This piece carries the lifting screw at the top of two columns, 2.2 m up, where one fitter puts it in place. Datum: the columns' front plane (x, rearward), midway between them (y), and the supports' top faces (z).

- Columns' inner faces at y ±195, tops at z 85.
- Supports: M8 screws from below at x 40 and 70, y ±173, reaching 25 up.
- Screw axis at x 0, y 115, held by two bearings, 47 × 14 each, under a cover with M6 on 44 × 44 and a 40 mm bore.
- Motor stand: four 18 mm pillars with 12 mm pilots and M8 studs, at x ±40 and 65 to each side of the screw.
- Two 40 mm buffers strike from below at x −17, y 35 and 160.
- The lift plate passes at x −55; behind it a bracket, to x −45, passes between y −182 and −118.

A jam puts 20 kN on the screw, either way. Three a year.

One block has to hold the bearings, the motor stand and the buffers' landing in line, so I mill it from 6061 bar. It weighs about 10 kg; in steel it would be near 28 kg, too much for one fitter at that height.

The body is 389 long, 95 deep and 80 high. A nose reaches 50 mm forward, under the front pillars and over both buffers, and stops 5 mm behind the lift plate. It begins at y 10, so the bracket passes free on the other side.

At the screw, 20 kN bends the block with 20,000 × 58 × 288 / 346 = 966 N m. The section there is 145 wide less the 47 mm bore, which gives 9 MPa.

The bearing seat is 27.4 mm deep for 28 mm of bearings, so the cover clamps them. The pillars' pilot seats are bored in the same set-up as this seat, which puts the motor in line with the screw. The support threads are 28 mm deep, to suit aluminium. It is anodised.

The part in CadQuery (millimetres):

```python
"""Head block. Here z = 0 is its top face, 80 above the supports' top faces."""

import cadquery as cq

THREAD_PITCH = {5: 0.8, 6: 1, 8: 1.25, 20: 2.5}
LEAD_IN = 0.5
FIT_GAP = 0.5  # at each end of a plate between two beams
BEAM = 110
HALF = BEAM / 2
CLEAT_TAP_H, CLEAT_TAP = 22, 15
GAUGE = 500
INNER = GAUGE / 2 - HALF
HEAD_T = 80
HEAD_NOSE = 50
HEAD_NOSE_Y = 10
HEAD_BACK = 95
HEAD_SPARE_HOLE = (-HEAD_NOSE, 165, -63)
Z_SCREW_Y = 115
FIXED_D, FIXED_W = 47, 14  # 7204 B
SHOULDER_D, NIP = 40, 0.6  # the outer rings stand proud by NIP, so that the cover clamps even the narrowest pair of ISO 492
COVER_SCREWS = 44
PILLARS = (130, 80)
PILOT_D = 12
PILOT_L = 4
PILLAR_STUD = 14


def tapped(d, depth):
    """Blind threads, with the core drilled three pitches deeper."""
    pitch = THREAD_PITCH[d]
    return round(d - pitch, 1), d, depth, depth + 3 * pitch


edge = INNER - FIT_GAP
screw = (0, Z_SCREW_Y, 0)

body = (
    cq.Workplane("XY")
    .polyline([
        (-HEAD_NOSE, HEAD_NOSE_Y),
        (0, HEAD_NOSE_Y),
        (0, -edge),
        (HEAD_BACK, -edge),
        (HEAD_BACK, edge),
        (-HEAD_NOSE, edge),
    ])
    .close()
    .extrude(-HEAD_T)
)

# The seat of a screw's two fixed bearings under z = 0, with the threads of its cover.
body = (
    body.faces(">Z").workplane(origin=screw)
    .cskHole(FIXED_D, FIXED_D + 2 * LEAD_IN, 90, 2 * FIXED_W - NIP)
    .faces(">Z").workplane(origin=screw)
    .hole(SHOULDER_D)
    .faces(">Z").workplane(origin=screw)
    .rarray(COVER_SCREWS, COVER_SCREWS, 2, 2)
    .cboreHole(*tapped(6, 15))
)

# Pillar seats, bored in one set-up with the seat that they surround.
body = (
    body.faces(">Z").workplane(origin=screw)
    .rarray(PILLARS[1], PILLARS[0], 2, 2)
    .cboreHole(*tapped(8, PILLAR_STUD + 2))
    .faces(">Z").workplane(origin=screw)
    .rarray(PILLARS[1], PILLARS[0], 2, 2)
    .hole(PILOT_D, PILOT_L + 1)
)

# Rib holes from below and the spare hole in the nose.
result = (
    body.faces("<Z").workplane(origin=(HALF, 0, -HEAD_T))
    .rarray(2 * CLEAT_TAP, 2 * (INNER - CLEAT_TAP_H), 2, 2)
    .cboreHole(*tapped(8, 28))
    .faces("<X").workplane(origin=HEAD_SPARE_HOLE)
    .cboreHole(*tapped(8, 16))
)
```
